- Right upright of a mesh safety screen that hangs in front of hot fireplace glass. It joins the top and bottom rails and hangs the screen.
- Datum: the screen's front face, outer right edge and lower edge. The screen is 1020 x 874 mm.
- Rails: 0.9 mm sheet, 36 mm wide, across the front at top and bottom, each with a return running 11 mm back along its outer edge. The mesh is fixed behind the stile.
- Two fixed studs point inward from the right, 24 mm behind the front face, 100 and 720 mm above the lower edge. Each has a 5 mm neck, from the screen's edge to 6 mm inside it, between larger shoulders.
- The fireplace opening's side is 9 mm outside the edge.
- A straight pull must not free the screen; lifting it and drawing it forward must.
- Warm, dry, touched by hand. 1,200 a year.

A screen that a child can pull off is no guard, so the hanging slots decide this part. It is one piece of 0.91 mm DC01 steel, laser cut, bent to an L and painted after welding.

The front leg is 36 mm wide, giving a broad lap for spot welds to the rails and mesh. The side leg is 12 mm deep and carries two ears, 76 mm tall, that reach back past the studs.

Each slot is 8 mm wide for the 5 mm neck, and its rounded top rests on the stud. Its rear edge runs upright to 5.5 mm below the stud's centre, so a straight pull only presses that edge on the neck. Below it the slot opens rearward at 45 degrees, which lets the screen come forward once it has been lifted and guides it back on.

The length is 870 mm, to fit between the rails' returns.

The part in CadQuery (millimetres):

```python
"""Right stile.

Origin: the screen's outer right edge, front face and mid-height, 437 above its lower edge.
SCREEN_Z and STUD_Z are heights above the fireplace's underside, 40 below the screen's lower edge.
"""

import cadquery as cq

THIN = 0.91
SCREEN_H = 874
SCREEN_Z = 477
SCREEN_PROUD = 11
RAIL_W = 36
STUD_Y, STUD_Z = 13, (140, 760)
STUD_NECK = 5
HOOK_SLOT = 8
HOOK_DROP = 5.5

hooks, half = [(STUD_Y + SCREEN_PROUD, z - SCREEN_Z) for z in STUD_Z], HOOK_SLOT / 2

# sheet bent to an inside radius of its thickness
result = (
    cq.Workplane("XY")
    .moveTo(-RAIL_W, THIN)
    .lineTo(-2 * THIN, THIN)
    .tangentArcPoint((0, 3 * THIN), relative=False)
    .lineTo(0, SCREEN_PROUD + 2)
    .lineTo(-THIN, SCREEN_PROUD + 2)
    .lineTo(-THIN, 3 * THIN)
    .tangentArcPoint((-2 * THIN, 2 * THIN), relative=False)
    .lineTo(-RAIL_W, 2 * THIN)
    .close()
    .extrude(SCREEN_H / 2 - 2 * THIN, both=True)
)

# ears that hook over the studs
neck = cq.Workplane("YZ").center(0, STUD_NECK / 2 - half).circle(half).extrude(-THIN)
mouth = (
    cq.Workplane("YZ")
    .polyline([
        (-half, STUD_NECK / 2 - half),
        (-half, -50),
        (half + 50 - HOOK_DROP, -50),
        (half, -HOOK_DROP),
        (half, STUD_NECK / 2 - half),
    ])
    .close()
    .extrude(-THIN)
)
ear = (
    cq.Workplane("YZ")
    .rect(2 * STUD_Y + 2, 76)
    .extrude(-THIN)
    .edges("|X")
    .fillet(2)
    .cut(neck)
    .cut(mouth)
)
for y, z in hooks:
    result = result.union(ear.translate((0, y, z)))
```
